Design the left rear arm of a quadcopter that crews repair in the field. Take the motor's axis as datum and measure inboard along the arm, in mm.

The motor stands on top with four M3 screws on a 19 circle, at 45° to the arm. They come from below, with washers 7 across. The screw in the end of the motor's shaft, head 3.8 across, must be reachable from below.

Inboard, two plates 6 apart grip the arm from about 125 on, with M3 screws on its axis at 133 and 144. The opposite arm butts against it on the craft's centre line, which crosses the axis at 152.6 and 44°. The arm must draw out lengthways between screw heads that leave 10 free on either side of its axis.

Three motor leads lie along the top and are taped down. The rotor lifts 20 N. Low mass and stiffness both count. 300 a year.

Stiffness for its mass decides the section. The arm is routed from 6 mm 7075-T6 plate, 9.4 mm wide at the waist, with a channel 6 wide and 4.2 deep. A solid bar of the same area would be 3.3 mm thick and have under a third of the stiffness.

The channel runs along the underside, because the leads need a flat top. Its width is set at the motor: the washers' inner edges lie 3.2 mm from the axis, so a 6 mm channel just passes between them. It stops at 124 mm, short of the clamped root, which stays solid.

The highest stress is where the waist ends, at 75 mm: 20 x 75 / 25.6 mm³ = 59 MPa, a small part of the alloy's yield. From there the arm widens to 16 mm at the root, inside the 20 mm between the screw heads. A 10 mm hole under the motor gives access to the shaft's screw. The finish is black anodising.

The model, in CadQuery:

```python
"""Rear arm."""

import math
import cadquery as cq

ARM_T = 6
REAR_MOTOR = (117.5, -106)
REAR_HEADING = -44
M3_CLEAR = 3.2
INSIDE_R = 1.2
ARM_PAD = [(23, 0, 4), (11.2, 7.2, 3), (9.6, 10.6, 2.5), (4.5, 10.6, 2.5), (0, 8.6, 3), (-4.5, 10.6, 2.5), (-10, 10.6, 3), (-12.5, 6.3, 6), (-28, 4.7, 40)]
TAPE_W = 19
TAPE_HALF = (5.3, 6.2)
REAR_TAPE = -85
REAR_SHANK = [(-75, 4.7, 60), (REAR_TAPE, TAPE_HALF[0], 0), (REAR_TAPE - TAPE_W, TAPE_HALF[1], 0), (-106.5, 6.3, 1.6), (-108, 8, 1)]
REAR_ROOT = [(5, 0, 2), (5, -8.5, 4)], [(19.6, 0, 2)]  # left and right roots butt on the centre line
REAR_SCREWS = (-133, -144)
MOTOR_PCD = 19  # 2807 motor foot: four M3 on a 19 mm circle
ARM_BOLT = 3.1
ARM_CENTRE_HOLE = 10
CHANNEL_W, CHANNEL_DEPTH, CHANNEL_R = 6, 4.2, 1  # lightening channel along the underside
CHANNEL_TIP = 17.5
REAR_CHANNEL = -124


def outline(corners):
    """A closed outline through corners (x, y, radius), each rounded by a tangent arc."""
    points, ends = [cq.Vector(x, y) for x, y, _ in corners], []
    for k, (corner, (_, _, radius)) in enumerate(zip(points, corners)):
        back = (points[k - 1] - corner).normalized()
        on = (points[(k + 1) % len(points)] - corner).normalized()
        run = radius * math.tan(math.acos(max(-1, min(1, -back.dot(on)))) / 2)
        ends.append((corner + back * run, corner + on * run))
    sketch = cq.Workplane("XY").moveTo(ends[-1][1].x, ends[-1][1].y)
    for start, end in ends:
        sketch = sketch.lineTo(start.x, start.y)
        if (end - start).Length > 1e-6:
            sketch = sketch.tangentArcPoint((end.x, end.y), relative=False)
    return sketch.close()


def on_arm(motor, heading, along, across=0):
    c, s = math.cos(math.radians(heading)), math.sin(math.radians(heading))
    return motor[0] + along * c - across * s, motor[1] + along * s + across * c


def from_motor(motor, heading, x, y):
    return on_arm((0, 0), -heading, x - motor[0], y - motor[1])


MOTOR_HOLES = [on_arm((0, 0), 45 + 90 * k, MOTOR_PCD / 2) for k in range(4)]


def arm_channel(end):
    return (
        cq.Workplane("XY")
        .center((CHANNEL_TIP + end) / 2, 0)
        .slot2D(CHANNEL_TIP - end, CHANNEL_W)
        .extrude(CHANNEL_DEPTH)
        .faces(">Z")
        .edges()
        .fillet(CHANNEL_R)
    )


side = ARM_PAD + REAR_SHANK
ahead, behind = ([(*from_motor(REAR_MOTOR, REAR_HEADING, x, y), r) for x, y, r in part] for part in REAR_ROOT)

result = (
    outline(side + behind + ahead + [(u, -v, r) for u, v, r in reversed(side) if v])
    .extrude(ARM_T)
    .cut(outline([(9.5, -2.9, INSIDE_R), (15.5, 0, INSIDE_R), (9.5, 2.9, INSIDE_R)]).extrude(ARM_T))
    .faces(">Z")
    .workplane(origin=(0, 0, ARM_T))
    .pushPoints([(0, 0)])
    .hole(ARM_CENTRE_HOLE)
    .pushPoints(MOTOR_HOLES)
    .hole(M3_CLEAR)
    .pushPoints([(u, 0) for u in REAR_SCREWS])
    .hole(ARM_BOLT)
    .cut(arm_channel(REAR_CHANNEL))
)
```
